- The leg that carries a rover's front wheel; two a year.
- Datum: the axis of the pivot hub, 57 mm in diameter. The wheel drive's sleeve, 60 mm in diameter, has a parallel axis 430 mm ahead and 218 mm below.
- On a stone the wheel pushes up with 350 N, 109 mm outboard of the leg's plane. In a turn it is pushed sideways with 94 N.
- A 7 mm motor cable, with a bend radius of at least 25 mm, comes from the drive and goes on to the body. The leg should help to shelter it from stones and branches. Rubber edge strip for a 3 mm wall, itself 0.8 mm thick, lines any opening that the cable passes.
- All joints are permanent, and the shop cannot heat treat them afterwards.
- Outdoors, wet grass and grit.

The wheel sits outboard of the leg, so it bends and twists the leg at once. A round tube takes both, and it can shelter the cable.

I use 6061-T6 tube, 44 x 3 mm. The stone gives 350 N x 0.43 m = 150 N m; over a section modulus of 3,710 mm³ that is 41 MPa at the hub. Welding softens the alloy to a yield of about 100 MPa, which still leaves a factor of two.

Both ends are coped on the mill to the round pieces they meet, so the weld follows a close joint. The saw cuts first take off the cope's feather edges, leaving 440 mm of tube.

Two slots, 44 x 10 mm, let the cable in and out. They face inboard, away from branches, and at mid-height, where upward loads stress the tube least. Their length lets the cable slope in without a sharp bend.

The tube slopes down to the sleeve, which closes its lower end. Without a drain, about 0.1 litre of the rain that runs in at the slots would stand below the lower one. A 6 mm hole through the underside, 35 mm from the sleeve's axis, lets out all but a few drops. It is drilled through the top wall too, so that one tube fits the left and the right side; rain that falls in there runs out below. So near the wheel the stone bends the tube with only 350 N x 0.031 m = 11 N m, or 3 MPa, and twists it with about 5 MPa, which the drilled tube bears easily.

The model, in CadQuery:

```python
"""Front tube, laid along x from the pivot hub's axis (x = 0) to the sleeve's; +z points inboard on the rover."""

from math import hypot, sqrt
import cadquery as cq


def span(a, b):
    return hypot(b[0] - a[0], b[1] - a[1])


TYRE_D = 228
AXLE_Z = TYRE_D / 2
AXLES = ((-430, AXLE_Z), (0, AXLE_Z), (420, AXLE_Z))
ROCKER = (0, 332)
ROCKER_TUBE = 44
TUBE_WALL = 3
HUB_D = 57
SLEEVE_D = 60
CABLE_SLOTS = (160, 300)
CABLE_SLOT = (44, 10)
DRAIN_D, DRAIN_FROM = 6, 35  # from the sleeve's axis; through both walls, as the tube is turned over for the other side

FRONT_L = span(ROCKER, AXLES[0])  # from the middle of the hub at its root to that at its tip


def tube_ends(d, length, root, tip):
    """The saw cuts, which take the feather edge off each cope."""
    reach = lambda hub: round(sqrt(hub**2 - (d - TUBE_WALL) ** 2) / 2)
    return reach(root), length - reach(tip)


start, end = tube_ends(ROCKER_TUBE, FRONT_L, HUB_D, SLEEVE_D)
leg = (
    cq.Workplane("YZ", origin=(start, 0, 0))
    .circle(ROCKER_TUBE / 2)
    .circle(ROCKER_TUBE / 2 - TUBE_WALL)
    .extrude(end - start)
)
for x, hub in ((0, HUB_D), (FRONT_L, SLEEVE_D)):
    leg = leg.cut(cq.Workplane("XY", origin=(x, 0, 0)).circle(hub / 2).extrude(ROCKER_TUBE, both=True))

drain = (
    cq.Workplane("XZ", origin=(FRONT_L - DRAIN_FROM, 0, 0))
    .circle(DRAIN_D / 2)
    .extrude(ROCKER_TUBE, both=True)
)
ways = (
    cq.Workplane("XY")
    .pushPoints([(FRONT_L - far, 0) for far in CABLE_SLOTS])
    .slot2D(*CABLE_SLOT)
    .extrude(ROCKER_TUBE)
)

result = leg.cut(drain).cut(ways)
```
